Datum: the robot's centre on the floor; y rear, z up, mm.
- Closes the water tank of a mopping robot for good; it is never opened.
- The tank is moulded in ABS, with a 2 mm wall and its rim at z 77. Outline of the rim: the front runs through (-22, 143), (12, 143), (32, 127), (90, 127), the ends are straight toward the rear, and the back is an arc of radius 162. Corners 2.6.
- A standpipe in the tank ends at z 74.5, with a bore of about 4.3. It vents the tank and lets surplus water out, so its mouth must stay free.
- Two ribs of the robot's roof end at z 79.1 and keep the tank down.
- Clean water, no pressure. 100,000 a year.

A lid that is never opened needs no seal or screws if it is welded. That asks for the tank's own material, so it is ABS too, injection moulded with a flat face for the rim.

The plate follows the rim's outline and is 2 mm thick. Its top lies at z 79, 0.1 mm under the roof's ribs, which then hold the tank without squeezing it.

Below the plate a step, 1.2 mm deep, drops into the tank with 0.1 mm of play to the wall. It centres the lid for welding, so no jig has to line up the curved outline.

The step ends at z 75.8, 1.3 mm above the standpipe. Round a 4.3 mm bore that gap gives π × 4.3 × 1.3 = 17.6 mm², more than the bore's own 14.5 mm², so the lid doesn't throttle the overflow.

The model, in FreeCAD:

```python
"""Tank lid."""

import FreeCAD as App
import Part
from FreeCAD import Vector

DECK_TOP = 28
TANK_PLAN = [(-22, 143), (12, 143), (32, 127), (90, 127)]
TANK_R = 162
TANK_Z = (DECK_TOP, 77)


def outline(points):
    """A polygon."""
    corners = [Vector(x, y, 0) for x, y in points]
    return Part.Face(Part.makePolygon(corners + corners[:1]))


def tank_plan(start, end, grow=0):
    """The tank's plan, grown and with rounded corners, as a block from start to end."""
    low, height = min(start, end), abs(end - start)
    plan = outline([*TANK_PLAN, (TANK_PLAN[-1][0], 180), (TANK_PLAN[0][0], 180)])
    if grow:
        plan = plan.makeOffset2D(grow, join=2)
    block = plan.extrude(Vector(0, 0, height))
    block = block.common(Part.makeCylinder(TANK_R + grow, height)).Solids[0]
    uprights = [e for e in block.Edges if e.BoundBox.ZLength > height / 2]
    rounded = block.makeFillet(max(2.6 + grow, 1.8), uprights)
    return rounded.translated(Vector(0, 0, low))


TANK_WALL = 2

top = TANK_Z[1]
lid = tank_plan(top, top + TANK_WALL)
lid = lid.fuse(tank_plan(top, top - 1.2, -TANK_WALL - 0.1)).removeSplitter()

result = lid
Part.show(result)
```
